A camera's tilt head hangs beneath a bar on a rover's tower, and has to be set level by hand. The piece between head and hanger is open.

- Above: four M4 studs hang down on a 66 mm square. A nut on each stud bears on this piece from above and a knurled nut from below.
- Below: the head's 64 mm round top has three M4 threads on a 40 mm circle, at 60, 180 and 300 degrees, concentric with the studs.
- The head's screws go in from above, in a 22 mm gap.
- Head and camera weigh 1.15 kg, centred 45 mm from the studs' middle toward 180 degrees; allow five times that weight on rough ground.
- Room: 96 × 110 mm.
- Three needed yearly, used in sun and dust.

Seven holes in one plane and a light load call for a flat plate. It is 3 mm 5052 sheet, laser-cut, tumbled and anodised black.

Four arms reach out to the studs. Their tips have an 8 mm radius, which leaves 5.75 mm of metal round each 4.5 mm hole. Between the arms, 18 mm hollows remove sheet that carries little. They stop 28 mm from the centre, so the head's screw at 180 degrees keeps almost 6 mm of edge.

At five times its weight the head pulls 56 N. With the offset, a front stud takes up to 56 / 4 + 56 × 45 / (2 × 66) = 33 N. Over the 27 mm from stud circle to screw circle that is 0.9 N m. An arm about 29 mm wide has a modulus of 43 mm³, so the stress is about 21 MPa.

The 4.5 mm stud holes leave play, so the plate can lean on its four nuts while it is levelled.

CAD program (build123d, mm):

```python
"""Levelling spider."""

import math
from build123d import *

CLEAR = {3: 3.4, 4: 4.5, 5: 5.5, 6: 6.6, 8: 9}  # clearance holes, ISO 273 medium
HANGER_STUDS = (66, 66)
SPIDER_T, SPIDER_SCREWS = 3, 40
Z = Vector(0, 0, 1)


def polar(radius, angle):
    return radius * math.cos(math.radians(angle)), radius * math.sin(math.radians(angle))


def ring_of(radius, count, start=0):
    return [polar(radius, start + 360 * k / count) for k in range(count)]


def grid(pitch, centre=(0, 0)):
    return [(centre[0] + i * pitch[0] / 2, centre[1] + j * pitch[1] / 2) for i, j in ((-1, -1), (1, -1), (1, 1), (-1, 1))]


def belt(circles):
    """The outline that a belt takes anticlockwise round (x, y, radius); a negative radius is a hollow, 0 a corner."""
    runs = []
    for (x0, y0, r0), (x1, y1, r1) in zip(circles, circles[1:] + circles[:1]):
        side = Vector(polar(1, math.degrees(math.atan2(y1 - y0, x1 - x0) - math.acos((r0 - r1) / math.hypot(x1 - x0, y1 - y0)))))
        runs.append((Vector(x0, y0) + side * r0, Vector(x1, y1) + side * r1))
    with BuildSketch(mode=Mode.PRIVATE) as sketch:
        with BuildLine():
            for (start, end), (following, _) in zip(runs, runs[1:] + runs[:1]):
                Line(start, end)
                if (following - end).length > 1e-6:
                    TangentArc(end, following, tangent=end - start)
        make_face()
    return sketch.sketch


def holes(points, d, z=None, depth=None):
    """Cutters along z: right through, or from z to a depth (negative: downward)."""
    low, length = (-500, 1000) if z is None else (min(z, z + depth), abs(depth))
    return [Solid.make_cylinder(d / 2, length, Plane((x, y, low))) for x, y in points]


def flat_piece(sketch, t, bores=()):
    """A laser-cut plate with round holes (diameter, places)."""
    with BuildPart() as plate:
        extrude(sketch, amount=t, dir=Z)
        for d, points in bores:
            add(holes(points, d), mode=Mode.SUBTRACT)
    return plate.part


SPIDER_HOLES = ring_of(SPIDER_SCREWS / 2, 3, 60)

hollows = ring_of(46, 4, -90)
shape = belt([circle for tip, hollow in zip(grid(HANGER_STUDS), hollows) for circle in ((*tip, 8), (*hollow, -18))])

result = flat_piece(shape, SPIDER_T, [(CLEAR[4], grid(HANGER_STUDS) + SPIDER_HOLES)])
```
